This link joins the roll joint of a small indoor robot arm to its wrist. Distances run back from the wrist's bend axis. The roll reducer's output flange, 80 mm across with a 44 mm boss and twelve M3 holes on a 74 mm circle, ends at 142 mm. A fixed ring, 110 mm across up to 179 mm and 100 mm from there, reaches to 172 mm. Its 6 mm stop pin, 44.5 mm off the roll axis, reaches to 161 mm and must be met at 165° either way. The wrist's hub is 95 mm across and 43 mm wide. A 70 mm reducer flange and a bearing carrier with a 54 mm pilot hold it, both seated 30 mm from the middle. Eight M3 screws hold the first and four the second, on 64 mm circles. The wrist's 71 mm barrel starts 49.5 mm from the bend axis and swings 120° each way. A motor, 40 mm square and 82 mm long, lies across the link at 82.5 mm and drives by belt. Its plugs need access. Leads come in through the roll reducer, are held by a bracket inside the link, and go on through the bearing carrier to the wrist. Worst bending is 96 Nm. 50 a year.

A closed tube that opens into a fork suits sand casting, with one core in the tube and one in the fork. I use A356, heat treated to T6, and mill the seats from 2 mm of stock.

The tube has 4.5 mm walls, and 4 mm where it is hollowed for the barrel's swing. Just past the hatch, toward the wrist, milling the hatch's seat leaves only 2 mm at two spots a few millimetres wide, and a shifted core could thin them further. The core's flat under the hatch, 32 mm from the roll axis, should run 10 mm further toward the wrist: 41 − 32 = 9 mm. At 96 Nm the walls see under 10 MPa even where the motor and hatch openings overlap, so a good pour sets the wall and strength doesn't.

A 10 mm bulkhead takes the reducer's twelve screws. Behind it, a skirt bored to 102 mm overlaps the fixed ring with 1 mm of clearance and hides the joint. A cast lug 22° wide meets the pin: 180 − 11 − 4 = 165°.

The fork's cheeks stand 48 mm apart, 2.5 mm clear of the hub each side, with 6 mm webs under both seats. One cheek extends back as a belt housing, with a 45 × 42 mm window for the motor. A hatch opening underneath reaches the plugs.

The model, in CadQuery:

```python
"""Forearm. The origin lies on the roll axis, 280 behind the wrist's bend axis; x runs toward the wrist, y down and z away from the belt.

J4 is the roll joint, J5 the wrist's bend and J6 the tool's turn. The trunnion is the bearing carrier, and the anchor is the bracket that holds the leads.
"""

import math
import cadquery as cq

fore_len = 280
stock = 2
draft = 1
core_print = 15
lead = 0.5
mark_d, mark_depth = 2, 1  # zero marks, on the belt's side
neck_d = 110
ring_wall = (98, 108)
j4_lug_rs = (42.5, 52)
j4_lug_half = 11
j4_lug_xs = (111, 121)
root_start, root_end, root_taper_end, root_taper_d, skirt_bore, skirt_depth = 102, 126, 163, 90, 102, 8
fore_rows = ((140, 46, 47, 2.0), (165, 46, 48.5, 2.2), (200, 45, 49, 2.5), (235, 44, 48.5, 2.6), (262, 39, 46, 2.7))  # x, half height, half width, fullness
fore_wall, fore_bulkhead = 4.5, 10
fork_d, fork_half, fork_gap, fork_recess_d, fork_recess_z = 95, 51, 24, 82, 36
belt_house_half, belt_house_len, belt_pocket_half, belt_floor_z, belt_boss_z, belt_thread = 27, 128, 22, 43, 35, 8.5
j5_seat_z = 30
j5_motor_back = 82.5
j5_window = (45, 42)
j5_plate_screws = ((26.5, 0), (-26.5, 12), (-26.5, -12))
j5_cover_screws = (45.5, 118.5)
j5_bearing = (40, 52, 7)
hatch_x = 179.5
hatch_y = 41
hatch_size = (57, 50)
hatch_holes = (49, 24)
hatch_pad_y = 32
hatch_recess, hatch_ledge_y, hatch_ledge_z = (40, 43), 37, -12
fore_anchor_screws = ((168, -16.5), (178, -16.5))
j5_motor_room, lead_way, lead_way_at = 4, (28, 12), (2, 38)  # ahead of the J5 motor, and the cored way of the J6 leads
wrist_neck_half = 26.5
barrel_d = 71
barrel_start = 49.5


class Reducer:
    """Strain wave unit with a crossed roller bearing: the flange carries the flexspline, the ring is the circular spline."""

    def __init__(self, flange_d, flange_t, flange_pcd, ring_d, ring_t, flange_screws, boss_d):
        self.flange_d = flange_d
        self.flange_t = flange_t
        self.flange_pcd = flange_pcd
        self.ring_d = ring_d
        self.ring_t = ring_t
        self.flange_screws = flange_screws
        self.boss_d = boss_d


size17 = Reducer(80, 17, 74, 60, 15, 12, 44)
size14 = Reducer(70, 14, 64, 54, 14, 8, 36)
servo50_frame = 40
PITCH = {3: 0.5, 4: 0.7, 5: 0.8, 6: 1, 8: 1.25, 16: 2}
j4_ring_x = ring_wall[1] - 2
j4_seat_x = j4_ring_x + size17.ring_t
bulkhead_x = j4_seat_x + size17.flange_t
j5_motor_x = fore_len - j5_motor_back
slope = math.tan(math.radians(draft))
XY = cq.Plane.XY()
ALONG = cq.Plane.YZ()  # z of this plane runs along a link
CENTRE = [(0, 0)]


def polar(r, angle, at=(0, 0)):
    return (at[0] + r * math.cos(math.radians(angle)), at[1] + r * math.sin(math.radians(angle)))


def bolt_circle(d, count, start=0.0, at=(0, 0)):
    return [polar(d / 2, start + 360 * k / count, at) for k in range(count)]


def corners(size, at=(0, 0)):
    return [(at[0] + i * size[0] / 2, at[1] + j * size[1] / 2) for i in (-1, 1) for j in (-1, 1)]


def boss(d, z0, z1, at=CENTRE, on=XY):
    return cq.Workplane(on).workplane(offset=z0).pushPoints(at).circle(d / 2).extrude(z1 - z0)


def cone(d0, z0, d1, z1, at=CENTRE, on=XY):
    toward = on.zDir * math.copysign(1, z1 - z0)
    return cq.Workplane(on).newObject([
        cq.Solid.makeCone(d0 / 2, d1 / 2, abs(z1 - z0), on.toWorldCoords((x, y, z0)), toward) for x, y in at
    ])


def block(size, z0, z1, at=CENTRE, on=XY):
    return cq.Workplane(on).workplane(offset=z0).pushPoints(at).rect(*size).extrude(z1 - z0)


def seat(d, mouth, floor, at=CENTRE, on=XY):
    """A bore with a lead-in chamfer at its mouth."""
    return boss(d, mouth, floor, at, on).union(cone(d + 2 * lead, mouth, d, mouth + math.copysign(lead, floor - mouth), at, on))


def tapped(size, mouth, end, at, on=XY):
    """A blind tapped hole, drilled three pitches deeper than its thread."""
    drilled = boss(size - PITCH[size], end, end + math.copysign(3 * PITCH[size], end - mouth), at, on)
    return boss(size, mouth, end, at, on).union(drilled)


def prism(sketch, z0, z1, on=XY):
    return cq.Workplane(on).workplane(offset=z0).placeSketch(sketch).extrude(z1 - z0)


def drafted(sketch, z0, z1, angle=draft):
    """The sketch at z0, narrowing toward z1."""
    solid = cq.Workplane("XY").placeSketch(sketch).extrude(abs(z1 - z0), taper=angle)
    return (solid if z1 > z0 else solid.mirror("XY")).translate((0, 0, z0))


def lathe(profile):
    """Revolves (diameter, place along the X axis) points."""
    return cq.Workplane("XY").polyline([(x, d / 2) for d, x in profile]).close().revolve(360, (0, 0, 0), (1, 0, 0))


def rounded(size, r, at=(0, 0), angle=0):
    return cq.Sketch().push([at]).rect(*size, angle).reset().vertices().fillet(r).reset()


def flange_holes(r):
    return bolt_circle(r.flange_pcd, r.flange_screws, 180 / r.flange_screws if r.flange_screws > 4 else 0)


def trunnion_holes(r):
    return bolt_circle(r.flange_pcd, 4, 45) if r is size14 else bolt_circle(r.flange_pcd, 6, 30)


def shifted(points, by):
    return [(x + by[0], y + by[1]) for x, y in points]


def pilot_d(bearing):
    """Of the bore in a cheek that takes a trunnion."""
    return bearing[1] + 2


J5_AT = [(fore_len, 0)]
j5_plate_points = shifted(j5_plate_screws, (j5_motor_x, 0))
j5_cover_points = [(fore_len - back, 0) for back in j5_cover_screws]
swing = 121  # the wrist barrel's 120 either way, and 1 to spare
HATCH = cq.Plane(origin=(hatch_x, 0, 0), xDir=(-1, 0, 0), normal=(0, 1, 0))  # z is the forearm's y, and y its z
fore_anchor_points = [(hatch_x - x, z) for x, z in fore_anchor_screws]
forearm_marks = [
    cq.Plane(origin=(root_start + 3, 0, -neck_d / 2), xDir=(1, 0, 0), normal=(0, 0, -1)),
    cq.Plane(origin=(fore_len, fork_d / 2, -fork_gap - 4), xDir=(1, 0, 0), normal=(0, 1, 0)),
]


def full_section(x, half_y, half_z, n):
    """A section between an ellipse (n = 2) and a square, as two splines that meet at the parting."""
    halves = []
    for side in (1, -1):
        turns = [math.pi * k / 12 for k in range(13)]
        reach = [(abs(math.cos(t) / half_y) ** n + abs(math.sin(t) / half_z) ** n) ** (-1 / n) for t in turns]
        points = [cq.Vector(x, r * math.cos(t), side * r * math.sin(t) * (0 < k < 12)) for k, (t, r) in enumerate(zip(turns, reach))]
        halves.append(cq.Edge.makeSpline(points, tangents=[cq.Vector(0, -2 * slope, side), cq.Vector(0, -2 * slope, -side)]))
    return cq.Wire.assembleEdges(halves)


def barrel_swing(extra=0.0):
    """Where the wrist's barrel stands at the ends of its swing."""
    planes = [cq.Plane(origin=(fore_len, 0, 0), xDir=(0, 0, 1), normal=(*polar(1, angle), 0)) for angle in (-swing, swing)]
    return [boss(barrel_d + 3 + 2 * extra, 0 if extra else barrel_start - 1.5, 150, on=plane) for plane in planes]


def belt_house(d, half, length):
    r, corner = 10, half - 12
    start = fore_len - length
    dy = half + r
    dx = math.sqrt((d / 2 + r) ** 2 - dy**2)
    k = d / (d + 2 * r)
    wire = (
        cq.Workplane("XY")
        .moveTo(start, half - corner)
        .lineTo(start, corner - half)
        .tangentArcPoint((start + corner, -half), relative=False)
        .lineTo(fore_len - dx, -half)
        .tangentArcPoint((fore_len - k * dx, -k * dy), relative=False)
        .threePointArc((fore_len + d / 2, 0), (fore_len - k * dx, k * dy))
        .tangentArcPoint((fore_len - dx, half), relative=False)
        .lineTo(start + corner, half)
        .tangentArcPoint((start, half - corner), relative=False)
        .close()
        .val()
    )
    return cq.Sketch().face(wire)


def belt_pocket(inset=0.0):
    return rounded((belt_house_len - 24 - 2 * inset, 2 * (belt_pocket_half - inset)), 7 - inset, (fore_len - belt_house_len / 2 - 7, 0))


def hatch_seat():
    """Runs out toward the wrist."""
    return rounded((hatch_size[0] + 19, hatch_size[1] + 14), 6.5, (-8, 0))


def hatch_window(inset=0.0):
    """Beside it a ledge is left for the anchor's foot."""
    size = (hatch_recess[0] - 2 * inset, hatch_recess[1] / 2 - hatch_ledge_z - 2 * inset)
    return rounded(size, 5.5 - inset, (0, (hatch_recess[1] / 2 + hatch_ledge_z) / 2))


def forearm_form():
    top = fork_half + stock
    form = cq.Workplane(obj=cq.Solid.makeLoft([full_section(*row) for row in fore_rows]))
    form = form.union(lathe([
        (0, root_start - stock - 1.5), (neck_d - 6, root_start - stock - 0.2), (neck_d, root_start - stock + 0.2), (neck_d, root_end),
        (root_taper_d, root_taper_end), (0, root_taper_end),
    ]))
    for side in (-1, 1):
        form = form.union(drafted(rounded((hatch_size[0] + 2, 20), 3, (hatch_x, hatch_y + stock + 0.5 - 10)), 0, side * hatch_size[1] / 2))
    form = (
        form.union(cone(fork_d + 1, 0, fork_d + 1 - 2 * slope * top, top, J5_AT))
        .union(drafted(belt_house(fork_d + 1, belt_house_half, belt_house_len), 0, -top))
        .cut(drafted(belt_pocket(stock), -top, -belt_floor_z - stock, 3))
    )
    for side in (-1, 1):
        form = (
            form.cut(cone(fork_recess_d + 1, side * top, fork_recess_d, side * fork_recess_z, J5_AT))
            .cut(cone(size14.flange_d - 2 * stock, side * fork_recess_z, size14.flange_d - 3 * stock, side * (j5_seat_z + stock), J5_AT))
            .cut(cone(50, side * (j5_seat_z + stock), 48, 0, J5_AT))
        )
    return form


def forearm_core():
    start = bulkhead_x + fore_bulkhead
    rows = [(start, 45.5, 46, 2.0), *fore_rows[1:4]]
    core = cq.Workplane(obj=cq.Solid.makeLoft([full_section(x, y - fore_wall, z - fore_wall, n) for x, y, z, n in rows]))
    core = core.cut(block((40, 120), -60, 60, [(j5_motor_x + servo50_frame / 2 + j5_motor_room + 20, 0)]))
    for barrel in barrel_swing(fore_wall - 0.5):
        core = core.cut(barrel)
    lug = [polar(r, 180 + side * j4_lug_half) for side in (-1, 1) for r in j4_lug_rs[::side]]
    return (
        core.cut(block((2 * belt_house_len, 2 * belt_house_half - 8), -60, -belt_boss_z, J5_AT))
        .union(prism(rounded((j5_window[0] - 2 * stock, j5_window[1] - 2 * stock), 4, (j5_motor_x, 0)), -fork_half - stock - core_print, -20))
        .union(prism(rounded(lead_way, 5, lead_way_at), j5_motor_x, fore_len - 30, ALONG))
        .cut(block((hatch_size[0] + 8, 2 * fork_half), hatch_pad_y, fork_half, on=HATCH))
        .union(prism(hatch_window(stock), hatch_pad_y - 1, fork_half + core_print, HATCH))
        .union(lathe([
            (0, root_start - stock - 2 - core_print), (skirt_bore - 2 * stock, root_start - stock - 2 - core_print), (skirt_bore - 2 * stock, root_end - 4),
            (88, bulkhead_x - stock), (size17.boss_d - 2 * stock, bulkhead_x - stock), (size17.boss_d - 2 * stock, start + 1), (0, start + 1),
        ]))
        .cut(cq.Workplane(ALONG).workplane(offset=j4_lug_xs[0]).polyline(lug).close().extrude(j4_lug_xs[1] - j4_lug_xs[0]))
    )


def wrist_fork_core():
    """Room for the wrist's hub and for the swing of its barrel."""
    core = boss(fork_d + 5, -fork_gap, fork_gap, J5_AT).union(block((85, barrel_d), -fork_gap, fork_gap, [(fore_len + 42.5, 0)]))
    for angle in (-swing, swing):
        neck = rounded((barrel_start, 2 * wrist_neck_half + 5), 1, polar(barrel_start / 2, angle, J5_AT[0]), angle)
        core = core.union(prism(neck, -fork_gap, fork_gap))
    for barrel in barrel_swing():
        core = core.union(barrel)
    return core.intersect(block((200, 190), -100, 100, J5_AT))


part = (
    forearm_form()
    .cut(forearm_core())
    .cut(wrist_fork_core())
    .cut(block((120, 120), root_start - 2 * stock, root_start, on=ALONG))
    .cut(seat(skirt_bore, root_start, root_start + skirt_depth, on=ALONG))
    .cut(boss(size17.flange_d + 2, root_start, bulkhead_x, on=ALONG))
    .cut(seat(size17.boss_d, bulkhead_x, bulkhead_x + fore_bulkhead, on=ALONG))
    .cut(tapped(3, bulkhead_x, bulkhead_x + fore_bulkhead + 1, flange_holes(size17), ALONG))
)
for side in (-1, 1):
    part = part.cut(block((300, 120), side * fork_half, side * (fork_half + stock), [(fore_len + 150 - belt_house_len - 4, 0)]))
part = (
    part.cut(prism(belt_pocket(), -fork_half, -belt_floor_z))
    .cut(prism(rounded(j5_window, 4, (j5_motor_x, 0)), -belt_floor_z, -belt_boss_z))
    .cut(seat(size14.flange_d, -fork_recess_z, -j5_seat_z, J5_AT))
    .cut(boss(size14.ring_d + 2, -j5_seat_z, -fork_gap, J5_AT))
    .cut(boss(3, -j5_seat_z, -fork_gap, shifted(flange_holes(size14), J5_AT[0])))
    .cut(boss(3, -belt_floor_z, -belt_boss_z, j5_plate_points[1:] + j5_cover_points[1:]))
    .cut(tapped(3, -belt_floor_z, belt_thread - belt_floor_z, j5_plate_points[:1] + j5_cover_points[:1]))
    .cut(boss(size14.flange_d + 1, j5_seat_z, fork_recess_z, J5_AT))
    .cut(seat(pilot_d(j5_bearing), j5_seat_z, fork_gap, J5_AT))
    .cut(boss(3, j5_seat_z, fork_gap, shifted(trunnion_holes(size14), J5_AT[0])))
    .cut(prism(hatch_seat(), hatch_y, fork_half, HATCH))
    .cut(prism(rounded(hatch_recess, 4.5), hatch_ledge_y, hatch_y, HATCH))
    .cut(prism(hatch_window(), hatch_pad_y, hatch_ledge_y, HATCH))
    .cut(boss(3, hatch_pad_y, hatch_y, corners(hatch_holes) + fore_anchor_points, HATCH))
)
for plane in forearm_marks:
    part = part.cut(boss(mark_d, -mark_depth, 1, on=plane))

result = part
```
